This part closes a folding drone arm from below and takes the hinge's stops. From the hinge axis, x toward the motor, z from the knuckle's underside, mm:
- Post 6. A follower under a spring has a cup 10.9 across, its floor at z 2.5, and two legs at y ±, radii 4.3 to 7, 56° wide, that slide 1.3 vertically.
- Fixed stops, x 5.3 to 10, top z 3.8, meet either flank at y 6.85 with 0.19 N·m.
- The upper half meets it at z 8.5. Its screw bosses, 3.8 across, for 1.7 × 6 tapping screws with heads 3.2 across, end at z 7.5 at x 19, 53.9 and 88.9. Its keys, 5 long, y 4.55 to 5.65, reach down 2.4 at x 13.5 and 1.3 at x 31.
- A lens, 16 across, at x 120.9; its flange rests 1.2 above the pod's underside, z 1.
- Five wires, one above the other from z 4.9 to 10.8, leave at 101° to 230°.
- Landing: 22 N upward at x 132.
- The pod is marked for a clockwise propeller: one dimple.
- 30,000 a year.

The stops and the follower make the hinge end the hard part; the rest is a cover. I mould it in ABS with 1.2 mm walls.

The stop's 190 N·mm at about 8 mm from the axis is some 25 N on a flank. A cross rib at x 8.6 to 9.8, reaching up to z 4, backs both flanks there. From the rib to x 36 the side walls are doubled to about 2.4 mm, where the landing bends the arm most, and they hold the notches for the upper half's keys.

The knuckle's floor has two slots with 0.1 mm of radial play that guide the follower's legs, and a round recess for its cup.

Three 5.8 mm pillars rise 1.4 mm round the upper half's bosses, so the joint carries shear without loading the screws. The screw heads sink into 3.6 mm counterbores. A 16.2 mm hole takes the lens, and a slot, clear from 85° to 241° between its round ends, frees the wires.

The part in CadQuery (millimetres):

```python
"""Front left undercover."""

import math
import cadquery as cq

WALL = 1.2
DRAFT, RIB_DRAFT = 1.0, 0.5
SLOPE = math.tan(math.radians(DRAFT))
COVE, ROOT_COVE = 0.6, 0.4  # inside radii between walls, and at the roots of ribs and bosses
GATE_ROOM = 0.6  # clears the stub of a neighbour's gate
GAP = 0.1
CLEAR = 2.0
COUNTERBORE = 3.6
BOSS = 3.8
PILLAR = 5.8
LEFT, RIGHT = -1, 1
SIDES = (LEFT, RIGHT)
HINGE_X = 41
HINGE_Y = 36
KNUCKLE_R, PLAY = 8.5, 0.2
POST_D = 6
STOP_TO = 10
STOP_H = 4
LEG_RADII = (4.3, 7)
LEG_SPAN = 56
CUP_D = 10.9
KNUCKLE_FLOOR = 2
LEDGE = 4.2
WIRE_SLOT, SLOT_POST = (80, 246, 4.6, 11.4), (7.95, 1.5)  # angles of its two round ends, heights; those ends' radius from the axis and diameter
POD_R, POD_DEPTH = 15, 14
ARM_JOINT, SPIGOT = 7.5, 1.4
TENONS, TENON_L, TENON_Y = [(13.5, 2.4), (31, 1.3)], 5, (4.55, 5.65)  # place and depth of the keys that carry the hinge's couple across the seam
MOTOR, SEAM, POD_TOP = (-117, 130), 8.5, 15
ROWS = [(0, 7, 0), (12, 7, 0), (20, 7, 3), (-28, 6.5, 3.4), (-24, 6.5, 1.8), (-20, 6.7, 1), (-16, 7.4, 1), (-13, 8.8, 1), (-10, 10.6, 1)]  # place, half width, underside
LENS_D = 16

length = math.dist(MOTOR, (-HINGE_X, HINGE_Y))
bottom = POD_TOP - POD_DEPTH
screws = [19, (length - 13) / 2, length - 32]


def polar(r, angle):
    return r * math.cos(math.radians(angle)), r * math.sin(math.radians(angle))


def post(x, y, root, tip, d, draft=RIB_DRAFT):
    """A round boss or core pin, d across at its root and narrowing towards its tip."""
    h = abs(tip - root)
    return cq.Solid.makeCone(d / 2, d / 2 - h * math.tan(math.radians(draft)), h, cq.Vector(x, y, root), cq.Vector(0, 0, math.copysign(1, tip - root)))


def block(x0, x1, y0, y1, root, tip, draft=RIB_DRAFT):
    """A rectangular block, narrowing towards its tip."""
    y0, y1 = sorted((y0, y1))

    def ring(z, by):
        return [(x0 + by, y0 + by, z), (x1 - by, y0 + by, z), (x1 - by, y1 - by, z), (x0 + by, y1 - by, z)]

    low, high = ring(root, 0), ring(tip, abs(tip - root) * math.tan(math.radians(draft)))
    walls = [[low[k - 1], low[k], high[k], high[k - 1]] for k in range(4)]
    faces = [cq.Face.makeFromWires(cq.Wire.makePolygon(corners, close=True)) for corners in [low, high, *walls]]
    return cq.Solid.makeSolid(cq.Shell.makeShell(faces))


def arm_half(inset):
    """The beam with knuckle and pod, below the seam; with an inset, the room in it."""
    base = SEAM + bool(inset)
    sections = []
    for s, half, underside in ROWS:
        far = underside + inset
        w = half - inset + SLOPE * bool(inset)
        lean = w - SLOPE * abs(far + 0.7 - base)
        right = [(w, base), (lean, far + 0.7), (lean - 0.7, far)]
        section = cq.Wire.makePolygon([(s % length, y, z) for y, z in right + [(-y, z) for y, z in right[::-1]]], close=True)
        if inset == WALL:
            section = section.fillet2D(COVE, cq.Workplane(obj=section).vertices("<Z").vals())
        sections.append(section)
    half_arm = cq.Workplane(obj=cq.Solid.makeLoft(sections, True))
    for x, r, far, edge in ((0, KNUCKLE_R, inset, 0.4), (length, POD_R, bottom + inset, 1)):
        drum = cq.Workplane(obj=post(x, 0, base, far, 2 * (r - inset), DRAFT))
        half_arm = half_arm.union(drum.faces("<Z").edges().fillet(COVE if inset else edge))
    return half_arm


def ring_sectors(inner, outer, span, root, tip, draft=0.0):
    """Two opposite parts of a ring, on the y axis."""
    a, b = 90 - span / 2, 90 + span / 2
    return (
        cq.Workplane("XY", origin=(0, 0, root))
        .moveTo(*polar(inner, a))
        .lineTo(*polar(outer, a))
        .threePointArc((0, outer), polar(outer, b))
        .lineTo(*polar(inner, b))
        .threePointArc((0, inner), polar(inner, a))
        .close()
        .extrude(tip - root, taper=draft)
        .mirror("XZ", union=True)
    )


def wire_slot():
    a, b, root, tip = WIRE_SLOT
    outer = [polar(12, a + (b - a) * k / 4) for k in range(5)]
    inner = [polar(6.3, b - (b - a) * k / 4) for k in range(5)]
    return cq.Workplane("XY", origin=(0, 0, root)).polyline(outer + inner).close().extrude(tip - root)


inner = (
    cq.Workplane(obj=post(0, 0, LEDGE, 0, 2 * (KNUCKLE_R - WALL) + GAP, -RIB_DRAFT))  # guides the follower's legs
    .union(block(STOP_TO - 1.4, STOP_TO - 0.2, -8, 8, STOP_H, 0, -RIB_DRAFT))  # takes the stops' push
)
for side in SIDES:
    inner = inner.union(block(STOP_TO - 1, 36, TENON_Y[0] * side, 8 * side, SEAM, 0, -RIB_DRAFT))  # doubles the walls at the root
for s in screws:
    inner = inner.union(post(s, 0, ARM_JOINT + SPIGOT, 0, PILLAR, -RIB_DRAFT))
inner = inner.intersect(arm_half(WALL / 2))

outside = arm_half(0)
cover = outside.cut(arm_half(WALL)).cut(wire_slot()).union(inner)

# the wire slot's two round ends
for angle in WIRE_SLOT[:2]:
    slot_post = post(*polar(SLOT_POST[0], angle), SEAM, WIRE_SLOT[2] - 0.5, SLOT_POST[1], -RIB_DRAFT)
    cover = cover.union(cq.Workplane(obj=slot_post).intersect(outside))

# the roots of the doubled walls, along the floor
roots = [cq.selectors.BoxSelector((STOP_TO, (TENON_Y[0] - 0.2) * side, 0), (36, (TENON_Y[0] + GAP) * side, SEAM - 0.5)) for side in SIDES]
cover = cover.edges(roots[0] + roots[1]).fillet(ROOT_COVE)

cover = (
    cover.cut(post(0, 0, 0, SEAM, POST_D + PLAY, -RIB_DRAFT))
    .cut(post(0, 0, KNUCKLE_FLOOR, LEDGE, CUP_D + 2 * PLAY, -RIB_DRAFT))
    .cut(ring_sectors(LEG_RADII[0] - GAP, LEG_RADII[1] + GAP, LEG_SPAN + 2, 0, LEDGE, -RIB_DRAFT))
    .cut(block(-CUP_D / 2 - GATE_ROOM, CUP_D / 2 + GATE_ROOM, -1.4, 1.4, KNUCKLE_FLOOR, LEDGE, -RIB_DRAFT))  # for the follower's gate, either way round
)

# notches for the arm's keys
play = 0.05
for s, depth in TENONS:
    for side in SIDES:
        cover = cover.cut(block(s - TENON_L / 2 - play, s + TENON_L / 2 + play, (TENON_Y[0] - 10 * play) * side, (TENON_Y[1] + 2 * play) * side, SEAM, SEAM - depth - 3 * play))

cover = cover.cut(post(length + 11, 0, bottom, bottom + 0.25, 1.5, 20))  # one dimple on a clockwise blade and on its pod

for s in screws:
    cover = cover.cut(post(s, 0, ARM_JOINT - 1.3, -1, COUNTERBORE, -RIB_DRAFT))
places = [(s, 0) for s in screws]
cover = (
    cover.cut(cq.Workplane("XY").pushPoints(places).circle(CLEAR / 2).extrude(10))
    .cut(cq.Workplane("XY", origin=(0, 0, ARM_JOINT)).pushPoints(places).circle((BOSS + 0.15) / 2).extrude(10 - ARM_JOINT))
    .cut(cq.Workplane("XY", origin=(length, 0, bottom - 1)).circle((LENS_D + 0.2) / 2).extrude(3))
)

result = cover
```
